- Closes the rear of a servo motor's frame, carries the rear bearing and gives the encoder its seat.
- Datum: frame's rear end; plus is rearward, angles seen from the rear, top at 90°.
- Frame: 130 across, with flats 85 wide and R13 hollows at the corners for the M8 mounting screws; bore 123 H7, O-ring sealed; 4 mm dowel standing out 3 at radius 66, 234°.
- Bearing 20 x 47 x 14 from -9 to +5. Its outer ring must slide but not creep round. Behind it go a wave washer in a 2 mm gap, 120 N, and a 0.5 shim.
- Shaft neck: 15, passing through.
- Encoder spring: two M3 at (±26.5, -12), seated at +12.5.
- Encoder cover: 69 bore, mouth at +5, O-ring sealed, four M3 on an 84 circle at 45°.
- Four M5 tie bolts on a 136 circle at 30, 120, 210 and 300°, heads at +3.
- Winding's board ends at -8.4, with a bore of 84. Its terminal pins reach -7.4 and, at the top, its phase leads -6.1.
- Radial load 840 N; spray outside.
- Yearly need: 12,000.

Most of this bracket can be a thin wall with ribs and bosses on both sides, which suits die casting in A380 at 12,000 a year. The rim is 3 thick and so is the web.

The bearing hub is 55 across, leaving 4 round the 47 seat, and reaches forward inside the winding board's bore. Four ribs tie it to the spigot. The seat runs on to +7.5 to take washer and shim, and an O-ring in it grips the sliding outer ring against creep.

Toward the encoder, cored arcs 6 deep keep the metal round the bearing even. Two bosses rise 2.5 from the back face to the spring's seat.

The cover's screws go into blind holes, backed by bosses on the inside, so no thread opens a path for water. Frame spigot and bearing seat are turned in one chucking, because they set the rotor's gap together.

CAD program (build123d, mm):

```python
"""Rear bracket."""

from math import cos, radians, sin, tan
from build123d import *

FLANGE = 130
TIE_PCD = 136
TIE_ANGLE = 60
TIE_HOLE = 5.8
LEAD_IN = 0.5
FRAME_FRONT, FRAME_LENGTH = -15, 86
FRAME_REAR = FRAME_FRONT - FRAME_LENGTH
FLAT_HALF, EDGE_R, HOLLOW_R = 42.5, 2, 13  # the hollows clear the heads of M8 cap screws
GROOVE_W, GROOVE_DEPTH, GROOVE_R = 3, 1.5, 0.4
REAR_REGISTER = 123
PIN_D = 4
PIN_PLAY = 0.2
DOWEL_R = 66
DOWEL_ANGLE = -54
SPIGOT_L, COVER_SPIGOT_L, SPIGOT_PLAY, COVER_PLAY, SPIGOT_WALL = 6, 5, 0.03, 0.1, 3.5
O_GROOVE_AT = 1.5
O_GROOVE_W = 2.1
O_GROOVE_DEPTH = 1.15
RIM_T, RIM_DRAFT, RIM_PROUD = 3, 3, 0.4
REAR_BEARING = (20, 47, 14)
REAR_BEARING_AT = -92
WAVE_GAP = 2
WAVE_SHIM = (40, 46, 0.5)
REAR_BEARING_REAR = REAR_BEARING_AT - REAR_BEARING[2]
CREEP_RING_AT = -2  # an O-ring in the seat keeps the sliding outer ring from creeping
WEB_AT, PANEL_D, PANEL_AT = 1, 118, 4  # the web between spigot and hub
REAR_HUB_D, SHAFT_WAY_D, REAR_RIB_W, REAR_RIB_H = 55, 18, 2.5, 4
COVER_SEAT, COVER_SEAT_D, COVER_BOSS_D, COVER_BOSS_H = 5, 78, 6.5, 5.5
ARC_RADII, ANCHOR_BOSS_D, ANCHOR_BOSS_H, ANCHOR_THREAD = (26.2, 30.4), 6.5, 2.5, 7.2
BACK_FACE = COVER_SEAT + COVER_SPIGOT_L
ENCODER_SEAT = BACK_FACE + ANCHOR_BOSS_H
M3 = 3
M3_THREAD = 6.4
M3_SPARE = 0.9
COVER_BORE = 69
EAR_PCD = 84
EAR_ANGLE = 45
EAR_D = 9
LINK_SIDE, LINK_END = 26.5, 12
ANCHORS = [(side * LINK_SIDE, -LINK_END) for side in (-1, 1)]
BASE = (Align.CENTER, Align.CENTER, Align.MIN)


def polar(radius, angle):
    return radius * cos(radians(angle)), radius * sin(radians(angle))


def lean(height, angle):
    return height * tan(radians(angle))


def outline(corners, plane=Plane.XY):
    """A closed sketch through corners (u, v) or (u, v, fillet radius)."""
    with BuildSketch(plane) as shape:
        Polygon(*[corner[:2] for corner in corners], align=None)
        for radius in sorted({corner[2] for corner in corners if len(corner) == 3}):
            spots = [Vector(corner[:2]) for corner in corners if corner[2:] == (radius,)]
            fillet([v for v in shape.vertices() if any((Vector(v) - spot).length < 1e-4 for spot in spots)], radius)
    return shape.sketch


def half_section(corners):
    """The section of a round feature, as corners (radius, z), to be revolved about Z."""
    return outline(corners, Plane.XZ)


def upright(face):
    """True for a wall along Z that has no draft yet."""
    return abs(face.normal_at().Z) < 1e-6


def body_corners(across, flat_half, side_grooves=(), top_grooves=()):
    """The motor's cross-section: four flats, with a hollow at each corner for the mounting bolts."""
    def flat(grooves):
        a, b = across / 2, across / 2 - GROOVE_DEPTH
        return [(u, g + v, GROOVE_R) for g in grooves for u, v in ((a, 0), (b, 0), (b, GROOVE_W), (a, GROOVE_W))] + [(a, flat_half, EDGE_R)]

    quarter = flat(side_grooves) + [(flat_half, flat_half, HOLLOW_R)] + [(v, u, r) for u, v, r in reversed(flat(top_grooves))]
    half = quarter + [(-u, v, r) for u, v, r in reversed(quarter)]
    return half + [(-u, -v, r) for u, v, r in half]


def spigot_corners(register, root, way, play=SPIGOT_PLAY, length=SPIGOT_L):
    """The outside of a spigot with its O-ring groove and lead-in, from the joint face at z = root to its tip."""
    r, floor = (register - play) / 2, register / 2 - O_GROOVE_DEPTH
    steps = [(r, 0), (r, O_GROOVE_AT), (floor, O_GROOVE_AT), (floor, O_GROOVE_AT + O_GROOVE_W), (r, O_GROOVE_AT + O_GROOVE_W),
             (r, length - LEAD_IN), (r - LEAD_IN, length)]
    return [(u, root + way * v) for u, v in steps]


REAR_HUB_END = FRAME_REAR - REAR_BEARING_AT
WAVE_SEAT = FRAME_REAR - REAR_BEARING_REAR + WAVE_GAP + WAVE_SHIM[2]
REAR_BORE = [(REAR_BEARING[1] / 2 + LEAD_IN, REAR_HUB_END), (REAR_BEARING[1] / 2, REAR_HUB_END + LEAD_IN), (REAR_BEARING[1] / 2, WAVE_SEAT),
             (SHAFT_WAY_D / 2, WAVE_SEAT), (SHAFT_WAY_D / 2, BACK_FACE)]
COVER_SPIGOT = spigot_corners(COVER_BORE, COVER_SEAT, 1, COVER_PLAY, COVER_SPIGOT_L)
REAR_DOWEL_AT = polar(DOWEL_R, 180 - DOWEL_ANGLE)

spigot_bore = REAR_REGISTER / 2 - SPIGOT_WALL
with BuildPart() as bracket:
    extrude(outline(body_corners(FLANGE, FLAT_HALF + RIM_PROUD)), amount=RIM_T, taper=RIM_DRAFT)
    revolve(half_section([(0, RIM_T), (PANEL_D / 2 + 1, RIM_T), (PANEL_D / 2, PANEL_AT), (0, PANEL_AT)]))
    # toward the rotor: spigot, bearing hub, ribs and the bosses under the cover's screws
    revolve(half_section([(0, 0), *spigot_corners(REAR_REGISTER, 0, -1), (REAR_HUB_D / 2 + 1, -SPIGOT_L), (REAR_HUB_D / 2 + 1, REAR_HUB_END), (0, REAR_HUB_END)]))
    revolve(half_section([(REAR_HUB_D / 2, REAR_HUB_END), (REAR_HUB_D / 2 + lean(WEB_AT - REAR_HUB_END, 3), WEB_AT, 1), (spigot_bore, WEB_AT, 1),
                          (spigot_bore + lean(WEB_AT + SPIGOT_L, 5), -SPIGOT_L), (spigot_bore, REAR_HUB_END)]), mode=Mode.SUBTRACT)
    with BuildSketch(Plane.XY.offset(WEB_AT)):
        with PolarLocations(0, 2, EAR_ANGLE, 180):
            Rectangle(2 * spigot_bore + 3, REAR_RIB_W)
    extrude(amount=-REAR_RIB_H, taper=4)
    with Locations((0, 0, WEB_AT - COVER_BOSS_H)):
        with PolarLocations(EAR_PCD / 2, 4, EAR_ANGLE):
            Cone(COVER_BOSS_D / 2 - lean(COVER_BOSS_H, 2.5), COVER_BOSS_D / 2, COVER_BOSS_H, align=BASE)
    # toward the encoder: the cover's seat and spigot
    with BuildSketch(Plane.XY.offset(PANEL_AT)) as seat:
        Circle(COVER_SEAT_D / 2)
        with PolarLocations(EAR_PCD / 2, 4, EAR_ANGLE):
            Circle(EAR_D / 2 + 0.5)
        fillet(seat.vertices(), 2)
    extrude(amount=COVER_SEAT - PANEL_AT, taper=10)
    revolve(half_section([(0, COVER_SEAT), *COVER_SPIGOT, (0, BACK_FACE)]))
    # cored arcs keep the wall round the bearing even
    with BuildSketch(Plane.XY.offset(BACK_FACE)) as arcs:
        Circle(ARC_RADII[1])
        Circle(ARC_RADII[0], mode=Mode.SUBTRACT)
        with Locations(*ANCHORS, (0, sum(ARC_RADII) / 2)):
            Circle(ANCHOR_BOSS_D / 2 + LEAD_IN, mode=Mode.SUBTRACT)
        fillet(arcs.vertices(), 1.2)
    extrude(amount=PANEL_AT - BACK_FACE, mode=Mode.SUBTRACT)
    draft(bracket.faces(Select.LAST).filter_by(upright), Plane.XY.offset(BACK_FACE), 4)
    fillet(bracket.edges().filter_by_position(Axis.Z, PANEL_AT - 0.01, PANEL_AT + 0.01).filter_by(lambda edge: (edge @ 0.5).length < COVER_BORE / 2), 0.7)
    # the two bosses that the encoder's spring is screwed to
    with Locations(*[(*at, BACK_FACE) for at in ANCHORS]):
        Cone(ANCHOR_BOSS_D / 2 + lean(ANCHOR_BOSS_H, 4), ANCHOR_BOSS_D / 2, ANCHOR_BOSS_H, align=BASE)
    revolve(half_section([(0, REAR_HUB_END), *REAR_BORE, (0, BACK_FACE)]), mode=Mode.SUBTRACT)
    with Locations((0, 0, CREEP_RING_AT)):
        Cylinder(REAR_BEARING[1] / 2 + O_GROOVE_DEPTH, O_GROOVE_W, mode=Mode.SUBTRACT)
    with PolarLocations(TIE_PCD / 2, 4, 180 - TIE_ANGLE):
        Hole(TIE_HOLE / 2)
    with Locations(REAR_DOWEL_AT):
        Hole((PIN_D + PIN_PLAY) / 2)
    with Locations(*[(*polar(EAR_PCD / 2, EAR_ANGLE + 90 * k), COVER_SEAT) for k in range(4)]):
        Hole(M3 / 2, M3_THREAD + M3_SPARE)
    with Locations(*[(*at, ENCODER_SEAT) for at in ANCHORS]):
        Hole(M3 / 2, ANCHOR_THREAD + M3_SPARE)

result = bracket.part
```
